Two 2.5 mm side plates of a small robot stand 58 mm apart, and their lower front tongues need a piece that holds them at that distance. Each tongue has a 3.6 mm hole, the two in line. An M2 screw comes through each hole from outside, also clamping a plastic fairing, and its tip reaches 3.7 mm past the plate's inner face. The fairings' arms catch the 0.73 kg robot when it tips forward, so the tongues get knocked. Both screws are driven from outside, one after the other. It is used indoors; 3,000 are needed a year.

The piece is a strut with a thread in each end, so I saw it from 5 mm hexagon bar in aluminium 6061-T6 and turn only the ends. The flats take a spanner while the screws go in; a round bar would spin with the second one. Shoulders 58 mm apart set the distance between the plates. Beyond them, 3.5 mm spigots stand 1.2 mm into the 3.6 mm holes, so the plates locate on the spigots and not on the screws. The spigots end short of the plates' outer faces, so the screws clamp plate against shoulder. Each end is tapped M2 for 6.5 mm, with the drill going 2 mm deeper. The screw engages 3.7 + 1.2 = 4.9 mm, well over twice its diameter, and doesn't run out of thread. A 0.3 mm chamfer leads each spigot in.

CAD program (CadQuery, mm):

```python
"""Tie rod. Hexagon bar, held by a spanner while its screws go in."""

from math import cos, radians
import cadquery as cq

M2 = 2.0
PLATE_IN = 29.0
PILOT_PLAY = 0.1
TIE_ROD_FLATS, TIE_ROD_SPIGOT, TIE_ROD_THREAD = 5.0, (3.6, 1.2), 6.5

end = PLATE_IN + TIE_ROD_SPIGOT[1]

spigots = (
    cq.Workplane("XY")
    .circle((TIE_ROD_SPIGOT[0] - PILOT_PLAY) / 2)
    .extrude(end, both=True)
    .faces("|Z")
    .edges()
    .chamfer(0.3)
)
rod = (
    cq.Workplane("XY")
    .polygon(6, TIE_ROD_FLATS / cos(radians(30)))
    .extrude(PLATE_IN, both=True)
    .union(spigots)
)
for side in ("<Z", ">Z"):
    rod = rod.faces(side).workplane(origin=(0, 0, 0)).hole(M2, TIE_ROD_THREAD)
    rod = rod.faces(side).workplane(origin=(0, 0, 0)).hole(M2 - 0.4, TIE_ROD_THREAD + 2)

result = rod
```
